- Covers one side of the two ankle drives under a humanoid's knee; a second half covers the other side. The same piece has to fit both legs.
- Datum: knee axis and the leg's middle plane; x outward from that plane, y to the rear, z up.
- Drive axes: y -20, z -83 and -137. One drive shows a crank, out to x 40, and the other its plug, to x 38.6. Which is which changes with the leg.
- The cranks reach 62 mm rearward from the drive axes and swing to 45° above and below level as the foot pitches. With the foot bent fully up and rolled 25° as well, the lower one goes about 55° down; with it bent fully down and rolled 25°, the upper one goes about 58° up. Rods and a cable run down behind.
- Shank: 32 mm to each side around the drives, from y -49 to 9 and up to z -54, where it is rounded about the upper drive. A tongue 12 mm to each side goes on up to the knee. The shank has an M3 thread in its side face at x 32, y -44, z -110.
- The other half has M2 threads at y -52.6, z -88 and -132.
- The knee is a drum of 42 mm radius.
- Knocks only. 200 a year.

This is a light shell with bosses and cut-outs on several sides, so I print it in PA12 from powder, without a mould.

The box runs from z -169 to -50.5. It is nearly symmetrical about z -110, midway between the drives, so it takes crank and plug in either order. Its top clears the knee drum by 8.5 mm. The outside lies at x 47 and the inside at 43.5, which leaves 3.5 mm beside the crank, and 2 mm where it passes the rim of the rear opening. The edge walls are 2 mm, the side wall 3.5 mm; where they meet, the 6 mm round outside leaves 1.3 mm.

Behind y -17 the box is open up to x 42, so rods, cable and cranks can move. An opening from y -8 would do for the foot's pitch alone. With the foot bent fully up and rolled as well, the lower crank would then cut nearly 4 mm into the bottom wall. With the foot bent fully down and rolled, the upper crank would cut about 6 mm into the top wall. The start at y -17 clears both cranks by over 1.5 mm. Two more cut-outs clear the shank by 0.5 mm.

A 9 mm boss stands on the shank's side and takes one M3 screw. At the front seam, two 4.4 mm tunnels lead M2 screws in from the outside to 2 mm floors, and pull the halves together.

CAD program (OpenSCAD, mm):

```openscad
// Left calf cover.

$fn = 128;

eps = 0.01;
FAR = 500;  // a cut that goes through all
SEAM = 0.3;  // between covers

ANKLE_DRIVE_Y = -20;
SHANK_HEAD = 32;
TONGUE = 12;
CALF_W = 47;
CALF_SIDE = [[-57, -169, 22], [14, -169, 26], [14, -50.5, 32], [-57, -50.5, 30]];  // corners: y, z, radius
CALF_MID_Z = -110;
WALL = 2;
EDGE_R = 6;

// they close the box's front
CALF_SEAM_BOLTS = [for (z = [-88, -132]) [WALL + SEAM / 2, -52.6, z]];
SEAM_CLEARANCE = 2.4;
SEAM_HEAD_HOLE = 4.4;

CALF_BOLTS = [[SHANK_HEAD + 11, -44, -110]];
CALF_GRIP = 11;
CALF_CLEARANCE = 3.4;
CALF_HEAD_HOLE = 6;

// A side view (y, z) and its depth.
module along_x(x0, x1) {
    translate([x0, 0, 0]) rotate([90, 0, 90]) linear_extrude(x1 - x0) children();
}

module panel(y0, y1, z0, z1) {
    translate([y0, z0]) square([y1 - y0, z1 - z0]);
}

// Holes (or bosses) along x, from an offset to each seat.
module rounds(d, seats, from, length) {
    for (p = seats)
        translate([p.x + from, p.y, p.z]) rotate([0, 90, 0]) cylinder(d = d, h = length);
}

// Centre of a corner's arc.
function corner_centre(c) = [c[0] - sign(c[0]) * c[2], c[1] + sign(CALF_MID_Z - c[1]) * c[2]];

// A disc with its top edge rounded.
module rounded_disc(r, h, edge) {
    rotate_extrude() hull() {
        square([r, h - edge]);
        square([r - edge, h]);
        translate([r - edge, h - edge]) circle(edge);
    }
}

module shell() {
    difference() {
        translate([SEAM / 2, 0, 0]) rotate([90, 0, 90]) hull()
            for (c = CALF_SIDE)
                translate(corner_centre(c)) rounded_disc(c[2], CALF_W - SEAM / 2, EDGE_R);
        along_x(0, CALF_W - 3.5) hull()
            for (c = CALF_SIDE)
                translate(corner_centre(c)) circle(c[2] - WALL);
    }
}

// The +x half of the box over the ankle drives.
module calf_cover() {
    difference() {
        union() {
            shell();
            rounds(9, CALF_BOLTS, -CALF_GRIP, CALF_W - SHANK_HEAD - 1);
            rounds(6.6, CALF_SEAM_BOLTS, -WALL, CALF_W - 3);
        }
        rounds(CALF_CLEARANCE, CALF_BOLTS, -CALF_GRIP - eps, CALF_GRIP + 2 * eps);
        rounds(CALF_HEAD_HOLE, CALF_BOLTS, 0, FAR);
        rounds(SEAM_CLEARANCE, CALF_SEAM_BOLTS, -WALL - SEAM, WALL + SEAM + eps);
        rounds(SEAM_HEAD_HOLE, CALF_SEAM_BOLTS, 0, FAR);
        along_x(0, TONGUE + 0.5) panel(-FAR, FAR, -83, 0);
        along_x(0, SHANK_HEAD + 0.5) panel(ANKLE_DRIVE_Y - 29.5, ANKLE_DRIVE_Y + 29.5, -FAR, -140);
        along_x(0, CALF_W - 5) panel(-17, FAR, -FAR, 0);  // clears both cranks with the foot bent and rolled
    }
}

calf_cover();
```
